At the tip of each swinging track on a robot, the belt turns round a pair of idlers, one on each side of a thin arm. Design one idler. Datum: its inner face, 3.5 mm from the belt's middle plane; z outward.

- Belt 26 mm wide, with round teeth of 5 mm pitch, 2 high and 2.7 wide. Its inner side runs at a radius of 32.9 mm; the pitch line lies 0.55 further out.
- The belt must not walk off sideways.
- A brass bearing ring, turned to 23.08 mm outside and then knurled, sits pressed in a 23 mm seat from z 2 to 11. The 10 mm axle enters from the inner face, and its screw from the outer.
- Radial load up to 200 N, at 270 rpm.
- Mud, grit and water, without grease.
- 800 a year. There is no money for a mould.

The pitch line runs at 33.45 mm, so 2π × 33.45/5 gives 42 teeth. The idler gets 42 round grooves of 3.2 mm, which leaves the 2.7 mm teeth room for grit.

The belt's edge lies 13 mm from its middle, at z 9.5. The grooves end at z 9.7, and a flange 69 mm across follows. It stands 1.6 mm above the belt's inner side and stops it walking outward; the idler across the arm guards the other edge.

Acetal runs against rubber in water and grit without grease and does not corrode. With no mould to be had, it is milled: first the dished side with its blind grooves, then the flange and the ring's seat.

To save weight it is hollow between a 30 mm boss and the rim, with a web of 2.5 mm. Under the grooves 1.85 mm of rim remains. The brass ring presses into the boss against a 2 mm lip.

The model, in build123d:

```python
"""Tip idler."""

from functools import cache
from math import cos, radians, sin
from build123d import *

PITCH_LINE = 0.55
GROOVE_D = 3.2
TIP_TEETH = 42
TIP_R = 32.9
BELT_PLAY = 0.05
WHEEL_RIM = 4
DISC_WIDTH = 11
TIP_TOOTHED = 9.7
RING_SEAT = 23
CUT = Mode.SUBTRACT
Z = Vector(0, 0, 1)


def polar(radius, angle, about=(0, 0)):
    return about[0] + radius * cos(radians(angle)), about[1] + radius * sin(radians(angle))


def circle_of(diameter, count, start=0):
    return [polar(diameter / 2, start + 360 * k / count) for k in range(count)]


def level(points, z):
    return [(x, y, z) for x, y in points]


def turned(*corners, at=((0, 0, 0),), way=Z, mode=Mode.ADD):
    """A revolved profile at each place; a corner is (diameter, z) or (diameter, z, chamfer)."""
    plain, points = [Vector(c[0] / 2, 0, c[1]) for c in corners], []
    for k, (corner, p) in enumerate(zip(corners, plain)):
        beside = plain[k - 1], plain[(k + 1) % len(plain)]
        points += [p + (q - p).normalized() * corner[2] for q in beside] if len(corner) > 2 else [p]
    solid = Solid.revolve(Face(Wire.make_polygon(points)), 360, Axis.Z)
    add([solid.moved(Plane(p, z_dir=way).location) for p in at], mode=mode)


def disc(d, zs, bore=0, at=((0, 0),), mode=Mode.ADD):
    turned((bore, zs[0]), (d, zs[0]), (d, zs[1]), (bore, zs[1]), at=level(at, 0), mode=mode)


def drill(at, d, depth, way=-Z, lead=0, point=False):
    """Holes from the given mouths, with a lead-in chamfer or the drill's point."""
    mouth = [(d + 2 * lead, 0), (d, lead)] if lead else [(d, 0)]
    turned((0, 0), *mouth, (d, depth), (0, depth + 0.3 * d * point), at=at, way=way, mode=CUT)


def groove_circle(radius):
    return 2 * (radius - PITCH_LINE)


def toothed_dish(radius, count, zs, recess, boss):
    """A pulley with round grooves, hollow between its rim and its boss."""
    disc(2 * (radius - BELT_PLAY), zs)
    disc(GROOVE_D, zs, at=circle_of(groove_circle(radius), count), mode=CUT)
    disc(2 * (radius - WHEEL_RIM), recess, boss, mode=CUT)


@cache
def make_tip_idler():
    with BuildPart() as idler:
        toothed_dish(TIP_R, TIP_TEETH, (0, TIP_TOOTHED), (0, DISC_WIDTH - 2.5), 30)
        disc(69, (TIP_TOOTHED, DISC_WIDTH))
        drill([(0, 0, DISC_WIDTH)], RING_SEAT, DISC_WIDTH - 2, lead=0.3)
        drill([(0, 0, DISC_WIDTH)], 18, DISC_WIDTH)
    return idler.part


result = make_tip_idler()
```
